Design the body of a three-jaw air gripper: cylinder, jaw guide and mount. Z runs forward from its rear face; jaws sit at 0, 120 and 240°.

- Tool plate: M4 screws, 34 mm circle, at the jaws; 26 mm spigot; 3 mm dowels, same circle, 157.5° and 337.5°. Alternatively M3 screws from the front, 35.5 mm circle, between jaws.
- Piston: 24.93 mm, but 24.4 from Z 13 to its front at Z 17; rear Z 6.8, moves 3.7 forward; front hollow 14.2 mm, floor Z 13.3; seal 25.6 mm entering.
- Cap: 25.9 mm, Z 3 to 6.2, 24 × 1.2 O-ring round it, 26 mm circlip behind.
- Cam: 7.95 mm shank, 8 × 11 × 2 seal; three arms, 19 across, 10 wide, from Z 23.4.
- Jaws: foot 11.4 × 4.72, sole at Z 25.2, neck 6.42.
- Cover: 22.5 × 1, top at Z 34, M2 screws on 18 mm circle between jaws.
- M5 ports; 5 mm square-groove and 4 mm round switches.

Air reaches 0.6 MPa. Yearly need: 3,000.

Both switch types want full-length grooves, so I start from an extruded 6063-T6 bar that already has them. It is sawn, turned, milled from both faces and hard anodised, and the 25 mm bore needs no liner. At 42 mm across, 2 mm of metal stays outside the M4 threads.

The cylinder is 25.7 mm wide until past the rear airway, then ramps to the bore, so the 25.6 mm seal clears the drilling's edge. A 13.4 mm boss reaches back to Z 17. It guides the shank on both sides of the seal groove and stops the piston.

The T-slots are 12 mm wide with a 6.5 mm neck and a roof at Z 30, which gives the jaws 0.08 mm of play before coating. The cam's chamber has three arms, 10.8 mm wide, so that metal remains between them for the M2 threads. The front screws sit in counterbores 7.5 mm deep.

The model, in build123d:

```python
"""Body."""

import math
from build123d import *

M2 = (2, 0.4)
M4 = (4, 0.7)
M5 = (5, 0.8)
DRILL_POINT = 140
COUNTERSINK = 0.3  # at the mouths of holes
EDGE = 0.3  # lead-in chamfers
BREAK = 0.2  # edges that a hand meets
LEAD_ANGLE = 30  # of ramps, to the way that a piece enters
LEAD_SLOPE = math.tan(math.radians(LEAD_ANGLE))
JAWS = 3
JAW_ANGLES = [k * 360 / JAWS for k in range(JAWS)]
BETWEEN_JAWS = [a + 180 / JAWS for a in JAW_ANGLES]
BODY_D, BODY_H = 42, 34
RIM_CHAMFER, REAR_CHAMFER = 2, 0.4
GROOVE_SPREAD = 20.5  # switch grooves to each side of a mounting hole
SQUARE_GROOVES = [BETWEEN_JAWS[2] + side * GROOVE_SPREAD for side in (-1, 1)]
ROUND_GROOVES = [BETWEEN_JAWS[0] + side * GROOVE_SPREAD for side in (-1, 1)]
GROOVE_FLOOR_R, GROOVE_CORNER = 16.4, 0.4
GROOVE_MOUTH_W, LIP_FROM_R, LIP_TO_R = 4.6, 19.3, 19.9
SQUARE_GROOVE_W = 5.2  # the near pair: a 5 mm square-groove switch slides in from the end, under the lips
ROUND_GROOVE_D, ROUND_GROOVE_R, ROUND_NECK_W = 4.2, 17.8, 3.2  # the far pair: C-slots for 4 mm round switches, behind a stepped mouth
MOUNT_PCD, MOUNT_HOLE_D = 35.5, 3.4  # ISO 273 clearance for M3
COUNTERBORE_W, COUNTERBORE_DEPTH = 6, 7.5  # for ISO 4762 M3 heads
REAR_PCD, REAR_THREAD_DEPTH, REAR_DRILL_DEPTH = 34, 6, 8  # three M4 for the tool plate
PIN_D, PIN_DEPTH, PIN_ANGLE, PIN_SLOT_L = 3, 3, 157.5, 4  # hole and slot for ISO 2338 dowels
PORTS = {"open": (206, 7.3), "close": (158, 21)}  # M5 x 0.8 air ports by angle and height
SPOT_FACE_D, SPOT_FACE_DEPTH = 8.5, 0.8
PORT_THREAD_DEPTH, PORT_DRILL_DEPTH, AIRWAY_D = 4.5, 5.8, 1
BORE_D, ROD_D = 25, 8
CAP_SEAT_D, CAP_STEP_Z = 26, 6.2  # the seat's mouth is the 26 H9 centring recess
RING_LEAD = 0.6  # length of the ramp at each edge that an O-ring passes
RING_LEAD_R = RING_LEAD * LEAD_SLOPE
ENTRY_D, ENTRY_ANGLE = 25.7, 20  # wider than the mounted piston seal until past the rear airway, then a ramp to the bore
CAP_STEP = (CAP_SEAT_D - ENTRY_D) / 2  # the bevelled shoulder that stops the cap
ENTRY_END_Z = PORTS["open"][1] + AIRWAY_D / 2
BORE_START_Z = ENTRY_END_Z + (ENTRY_D - BORE_D) / 2 / math.tan(math.radians(ENTRY_ANGLE))
RING_GROOVE_D, RING_GROOVE_Z, RING_GROOVE_W = 27.2, 1.8, 1.3  # DIN 472
RING_GROOVE_END = RING_GROOVE_Z + RING_GROOVE_W
BOSS_D, BOSS_Z = 13.4, 17
WELL_D, BORE_FLOOR_Z, PARTITION_Z = 24.8, 21.8, 23.4
ROD_GROOVE_D, ROD_GROOVE_Z, ROD_GROOVE_W = 11, 18, 2.4
SLOT_FLOOR_Z, SLOT_ROOF_Z, SLOT_W, NECK_W = 25.2, 30, 12, 6.5
FLOOR_RELIEF, LIP_CHAMFER = 0.3, 0.3  # a channel under the middle of each jaw, and the lower edges of the neck
NECK_FLARE_R = 20.1  # from here outward the neck opens, to lead the jaw in
CHAMBER_D, CHAMBER_W, CHAMBER_CORNER = 20, 10.8, 2.2  # three-armed room for the cam
RECESS_D = 22.8
SCREW_PCD = 18
SCREW_THREAD_DEPTH, SCREW_DRILL_DEPTH = 3.7, 4.5
PLATE_T = 1
PLATE_Z = BODY_H - PLATE_T
FROM_BASE = (Align.CENTER, Align.CENTER, Align.MIN)
OUTWARD = (Align.MIN, Align.CENTER)


def polar(radius, angle, z=0):
    return radius * math.cos(math.radians(angle)), radius * math.sin(math.radians(angle)), z


def tap_drill(thread):
    return thread[0] - thread[1]


def point_length(d):
    return d / 2 / math.tan(math.radians(DRILL_POINT / 2))


def flared(width, start, flare, end):
    """Corners of a slot along X that opens between flare and end."""
    side = [(end, width / 2 + (end - flare) * LEAD_SLOPE), (flare, width / 2), (start, width / 2)]
    return [*side, *[(x, -y) for x, y in side[::-1]]]


def turned(*points):
    """A solid of revolution about Z from (radius, height) points."""
    with BuildPart() as solid:
        with BuildSketch(Plane.XZ) as half:
            with BuildLine():
                Polyline(*points, close=True)
            make_face()
        revolve(half.sketch, Axis.Z)
    return solid.part


def tapped_hole(thread, thread_depth, drill_depth, mouth=COUNTERSINK):
    """What countersink, drill and tap take out below z = 0."""
    major, core = thread[0] / 2, tap_drill(thread) / 2
    return turned((0, 0), (major + mouth, 0), (major, -mouth), (major, -thread_depth), (core, -thread_depth), (core, -drill_depth), (0, -drill_depth - point_length(2 * core)))


def three_arms(d, width, corner, throat):
    """A disc cut back to three arms that point along the jaws."""
    with BuildSketch() as arms:
        with PolarLocations(0, JAWS):
            Rectangle(d, width, align=OUTWARD)
        Circle(d / 2, mode=Mode.INTERSECT)
        fillet([v for v in arms.vertices() if math.hypot(v.X, v.Y) < 0.4 * d], throat)
        fillet([v for v in arms.vertices() if abs(math.hypot(v.X, v.Y) - d / 2) < 0.01 and abs(v.Y) > 0.01], corner)
    return arms.sketch


def body_section():
    """The extrusion: a round bar with two pairs of switch grooves."""
    with BuildSketch() as square_groove:
        side = [(GROOVE_FLOOR_R, SQUARE_GROOVE_W / 2), (LIP_FROM_R, SQUARE_GROOVE_W / 2), (LIP_TO_R, GROOVE_MOUTH_W / 2), (BODY_D, GROOVE_MOUTH_W / 2)]
        Polygon(*[(r, -t) for r, t in side], *side[::-1], align=None)
        fillet(square_groove.vertices().group_by(Axis.X)[0], GROOVE_CORNER)
    with BuildSketch() as round_groove:
        with Locations((ROUND_GROOVE_R, 0)):
            Circle(ROUND_GROOVE_D / 2)
            Rectangle(BODY_D / 2, ROUND_NECK_W, align=OUTWARD)
        with Locations((LIP_TO_R, 0)):
            Rectangle(BODY_D / 2, GROOVE_MOUTH_W, align=OUTWARD)
        fillet([v for v in round_groove.vertices() if ROUND_GROOVE_R < v.X < BODY_D / 2], GROOVE_CORNER / 2)
    with BuildSketch() as section:
        Circle(BODY_D / 2)
        for groove, angles in ((square_groove, SQUARE_GROOVES), (round_groove, ROUND_GROOVES)):
            for angle in angles:
                add(groove.sketch, rotation=angle, mode=Mode.SUBTRACT)
        fillet([v for v in section.vertices() if math.hypot(v.X, v.Y) > BODY_D / 2 - 0.01 and abs(v.Y) > 0.01], GROOVE_CORNER)
    return section.sketch


outer, seat, bore, rod = BODY_D / 2, CAP_SEAT_D / 2, BORE_D / 2, ROD_D / 2
section, chamber = body_section(), three_arms(CHAMBER_D, CHAMBER_W, CHAMBER_CORNER, CHAMBER_CORNER)
chamfered = turned((0, 0), (outer - REAR_CHAMFER, 0), (outer + 1, REAR_CHAMFER + 1), (outer + 1, BODY_H - RIM_CHAMFER - 1), (outer - RIM_CHAMFER, BODY_H), (0, BODY_H))
cylinder = turned(
    (0, 0), (seat + RING_LEAD_R, 0), (seat, RING_LEAD),
    (seat, RING_GROOVE_Z), (RING_GROOVE_D / 2, RING_GROOVE_Z), (RING_GROOVE_D / 2, RING_GROOVE_END), (seat + RING_LEAD_R, RING_GROOVE_END), (seat, RING_GROOVE_END + RING_LEAD),
    (seat, CAP_STEP_Z), (ENTRY_D / 2, CAP_STEP_Z + CAP_STEP), (ENTRY_D / 2, ENTRY_END_Z), (bore, BORE_START_Z), (bore, BOSS_Z - EDGE),
    (WELL_D / 2, BOSS_Z), (WELL_D / 2, BORE_FLOOR_Z), (BOSS_D / 2, BORE_FLOOR_Z), (BOSS_D / 2, BOSS_Z), (rod + EDGE, BOSS_Z), (rod, BOSS_Z + EDGE),
    (rod, ROD_GROOVE_Z), (ROD_GROOVE_D / 2, ROD_GROOVE_Z), (ROD_GROOVE_D / 2, ROD_GROOVE_Z + ROD_GROOVE_W), (rod, ROD_GROOVE_Z + ROD_GROOVE_W),
    (rod, PARTITION_Z - EDGE), (rod + EDGE, PARTITION_Z), (0, PARTITION_Z))
recess = turned((0, PLATE_Z), (RECESS_D / 2, PLATE_Z), (RECESS_D / 2, BODY_H - BREAK), (RECESS_D / 2 + BREAK, BODY_H), (0, BODY_H))
pin_hole = turned((0, 0), (PIN_D / 2 + COUNTERSINK, 0), (PIN_D / 2, COUNTERSINK), (PIN_D / 2, PIN_DEPTH), (0, PIN_DEPTH))
rear_thread = tapped_hole(M4, REAR_THREAD_DEPTH, REAR_DRILL_DEPTH)
screw_thread = tapped_hole(M2, SCREW_THREAD_DEPTH, SCREW_DRILL_DEPTH)
port_thread = tapped_hole(M5, PORT_THREAD_DEPTH, PORT_DRILL_DEPTH, COUNTERSINK / 2)
with BuildPart() as body:
    extrude(section, BODY_H)
    add(chamfered, mode=Mode.INTERSECT)
    add(cylinder, mode=Mode.SUBTRACT)
    # Plate recess and cam chamber
    add(recess, mode=Mode.SUBTRACT)
    with BuildSketch(Plane.XY.offset(PARTITION_Z)):
        add(chamber)
    extrude(amount=BODY_H, mode=Mode.SUBTRACT)
    # T-slots: a flared neck that runs on into the floor, and the room for the foot under chamfered lips
    with BuildSketch(Plane.XY.offset(SLOT_FLOOR_Z - FLOOR_RELIEF)):
        with PolarLocations(0, JAWS):
            Polygon(*flared(NECK_W, 0, NECK_FLARE_R, outer + 1), align=None)
    extrude(amount=BODY_H, mode=Mode.SUBTRACT)
    side = [(SLOT_W / 2, SLOT_FLOOR_Z), (SLOT_W / 2, SLOT_ROOF_Z), (NECK_W / 2 + LIP_CHAMFER, SLOT_ROOF_Z), (NECK_W / 2, SLOT_ROOF_Z + LIP_CHAMFER)]
    for angle in JAW_ANGLES:
        with BuildSketch(Plane.YZ.rotated((0, 0, angle))):
            Polygon(*side, *[(-y, z) for y, z in side[::-1]], align=None)
        extrude(amount=BODY_D, mode=Mode.SUBTRACT)
    # Through holes with open counterbores, and the plate's threads
    for depth, taper in ((COUNTERBORE_DEPTH, 0), (BREAK, -45)):
        with BuildSketch(Plane.XY.offset(BODY_H - depth)):
            with PolarLocations(MOUNT_PCD / 2, JAWS, BETWEEN_JAWS[0]):
                Circle(COUNTERBORE_W / 2)
                Rectangle(COUNTERBORE_W, COUNTERBORE_W, align=OUTWARD)
        extrude(amount=depth, taper=taper, mode=Mode.SUBTRACT)
    with Locations(Plane.XY.reverse()):
        with PolarLocations(MOUNT_PCD / 2, JAWS, BETWEEN_JAWS[0]):
            CounterSinkHole(MOUNT_HOLE_D / 2, MOUNT_HOLE_D / 2 + COUNTERSINK, BODY_H, 90)
    with Locations(*[polar(MOUNT_PCD / 2, a, BODY_H - COUNTERBORE_DEPTH) for a in BETWEEN_JAWS]):
        CounterSinkHole(MOUNT_HOLE_D / 2, MOUNT_HOLE_D / 2 + BREAK, MOUNT_HOLE_D, 90)
    with Locations(*[polar(SCREW_PCD / 2, a, PLATE_Z) for a in BETWEEN_JAWS]):
        add(screw_thread, mode=Mode.SUBTRACT)
    # Rear face: threads, dowel hole and dowel slot
    with Locations(*[polar(REAR_PCD / 2, a) for a in JAW_ANGLES]):
        add(rear_thread, rotation=(180, 0, 0), mode=Mode.SUBTRACT)
    with Locations(polar(REAR_PCD / 2, PIN_ANGLE)):
        add(pin_hole, mode=Mode.SUBTRACT)
    for z, depth, taper in ((0, PIN_DEPTH, 0), (COUNTERSINK, -COUNTERSINK, -45)):
        with BuildSketch(Plane.XY.offset(z)):
            with Locations(polar(REAR_PCD / 2, PIN_ANGLE + 180)):
                SlotOverall(PIN_SLOT_L, PIN_D, rotation=PIN_ANGLE)
        extrude(amount=depth, taper=taper, mode=Mode.SUBTRACT)
    # Air ports
    for angle, z in PORTS.values():
        with Locations(Plane(polar(outer - SPOT_FACE_DEPTH, angle, z), z_dir=polar(1, angle))):
            Cylinder(SPOT_FACE_D / 2, 2 * SPOT_FACE_DEPTH, align=FROM_BASE, mode=Mode.SUBTRACT)
            add(port_thread, mode=Mode.SUBTRACT)
            Hole(AIRWAY_D / 2, outer - bore)

result = body.part
```
